Panels on a router table are pushed by hand against stops that rise from the table and then sink out of the way. Each stop needs a head for its air cylinder. Taking the table's surface as zero, the cylinder's 12 mm rod ends in a shoulder at -11 mm when down, with an M8 stud 9 mm long above it. It rises 25 mm.

The head sinks into a round pocket, 26 mm wide and 12 mm deep, and must then lie below the surface. When up, it meets the edge of a panel whose underside is at +9 mm; that edge should stop 12.5 to 13 mm from the rod's axis. Panels weigh up to 130 kg. A stray cutter may hit the head. It is fitted from above, in the pocket, and 960 are used a year.

A round head needs no alignment as it is screwed on, so I turn it from 6061 aluminium bar. If a cutter does strike it, aluminium is kinder to the carbide than steel. 

It is 25 mm across, which stops the panel 12.5 mm from the axis and leaves 0.5 mm all round in the pocket. Its height of 10 mm puts the top 1 mm under the table when down. When up it spans +14 to +24 mm, so it meets the panel's edge from 5 mm above its underside. A 1 mm chamfer eases the top edge.

The M8 thread runs right through, so the 9 mm stud fits and the head seats on the rod's shoulder. No wrench gets round it in the pocket. Two holes in the top, 3.2 mm wide, 4 deep and 16 apart, take a face spanner instead.

The part in CadQuery (millimetres):

```python
"""Stop pin. Its underside, which seats on the rod's shoulder, is z = 0: 11 mm below the table's surface when down."""

import cadquery as cq

PIN_D = 25
PIN_H = 10
PIN_STUD = 8
SPANNER_HOLE, SPANNER_DEPTH, SPANNER_SPAN = 3.2, 4, 16  # two holes in the pin's top for a face spanner

pin = (
    cq.Workplane("XY")
    .circle(PIN_D / 2)
    .extrude(PIN_H)
    .faces(">Z")
    .chamfer(1)
    .faces(">Z")
    .workplane(origin=(0, 0, PIN_H))
    .hole(PIN_STUD)
    .faces(">Z")
    .workplane(origin=(0, 0, PIN_H))
    .rarray(SPANNER_SPAN, 1, 2, 1)
    .hole(SPANNER_HOLE, SPANNER_DEPTH)
)

result = pin
```
